This wall closes the rear of a welded aluminium tub that holds a farm robot's electronics. The robot works in ammonia dust and is hosed down.

Datum: middle of the tub floor's top face; x to the robot's left, z up.

- Tub section: 320 mm wide inside, 76 mm from floor to the underside of the rim, 2 mm inside radius at the floor.
- Rocker switch at (-126, 56): body for a 36 × 22 mm opening, catches 3 mm behind its bezel.
- Charging socket at (112, 52): M20 thread with a flat 9.3 mm below its axis; it must not turn.
- Membrane vent at (-84, 46): M12 thread.
- Carrying handle outside, with M5 inserts at x = ±48, z = 25 and 61. The whole 16 kg may hang from it.
- Two ribs inside at x = ±19, 60 mm high, joined to the wall.
- 150 a year.

The wall has to be watertight round its edge and flat under four fittings. I make it a plain blank of 5052-H32, laser cut, welded in and then powder coated with the tub. It needs no bends, because the tub and its rim stiffen all four edges.

The switch's catches settle the thickness at 3 mm. Powder on both faces would add about 0.15 mm and keep them from closing, so a border 5 mm wide round the switch's opening must be masked on both faces before coating. The bezel reaches 4 mm past the opening at the sides and 3.5 mm above and below, and all of it must sit on bare metal; outside, a bare strip 1 to 1.5 mm wide is left round it, which 5052 can stand. The handle's load is small: 16 kg gives 157 N, or about 39 N on each of four screws before any prying.

The lower corners have a 2 mm radius to follow the tub's bends, so the weld gap stays even. The socket's hole is 20.3 mm across with a flat 9.45 mm below its centre, which keys the socket against turning when its lead is twisted. The vent gets 12.3 mm and the handle screws 5.5 mm. All openings are cut in one set-up, so their places agree with each other.

CAD program (CadQuery, mm):

```python
"""Rear wall. Its x is the brief's x; its y counts from the ground, so it is the brief's z + 52. The outer face is at z = 0, the inner face at z = 3."""

import cadquery as cq

SIDES = (1, -1)
CLEAR = {2.5: 2.9, 3: 3.4, 4: 4.5, 5: 5.5, 6: 6.6}  # ISO 273 medium clearance holes
DECK_Z = 154
SHELL_WALL = 2.35
TUB_HALF = 162
TUB_FLOOR = 50
TUB_T = 2
WALL_T = 3
RIM_T = 4
POST = 10
LID_T = 4
LID_WASHER_T = 1.6
GASKET_FITTED = 4
LID_TOP = DECK_Z - SHELL_WALL - POST - LID_WASHER_T
LID_Z = LID_TOP - LID_T
RIM_TOP = LID_Z - GASKET_FITTED
TUB_TOP = RIM_TOP - RIM_T
FLOOR_Z = TUB_FLOOR + TUB_T
HANDLE_Z = 95
HANDLE_SCREWS = [(s * 48, z) for s in SIDES for z in (-18, 18)]
SWITCH_X, SWITCH_Z, SWITCH_CUT = -126, 108, (36, 22)
SOCKET_X, SOCKET_Z = 112, 104
SOCKET_FLAT = 9.3  # a flat on its thread keeps it from turning
VENT_X = -84
VENT_Z = 98
BUSH_THREAD = 20
BUSH_HOLE = BUSH_THREAD + 0.3


def wall_blank():
    """An end wall fills the tub's section; its x and y are the robot's x and z."""
    return (
        cq.Workplane("XY")
        .moveTo(0, (FLOOR_Z + TUB_TOP) / 2)
        .rect(2 * (TUB_HALF - TUB_T), TUB_TOP - FLOOR_Z)
        .extrude(WALL_T)
        .edges("|Z")
        .edges("<Y")
        .fillet(TUB_T)
    )


socket = (
    cq.Workplane("XY", origin=(SOCKET_X, SOCKET_Z, 0))
    .circle(BUSH_HOLE / 2)
    .extrude(WALL_T)
    .moveTo(0, -SOCKET_FLAT - 0.15 - 1)
    .rect(BUSH_HOLE, 2)
    .cutBlind(WALL_T)
)

wall = (
    wall_blank()
    .pushPoints([(SWITCH_X, SWITCH_Z)])
    .rect(*SWITCH_CUT)
    .cutBlind(WALL_T)
    .cut(socket)
    .pushPoints([(VENT_X, VENT_Z)])
    .circle(12.3 / 2)
    .cutBlind(WALL_T)
    .pushPoints([(x, HANDLE_Z + z) for x, z in HANDLE_SCREWS])
    .circle(CLEAR[5] / 2)
    .cutBlind(WALL_T)
)

result = wall
```
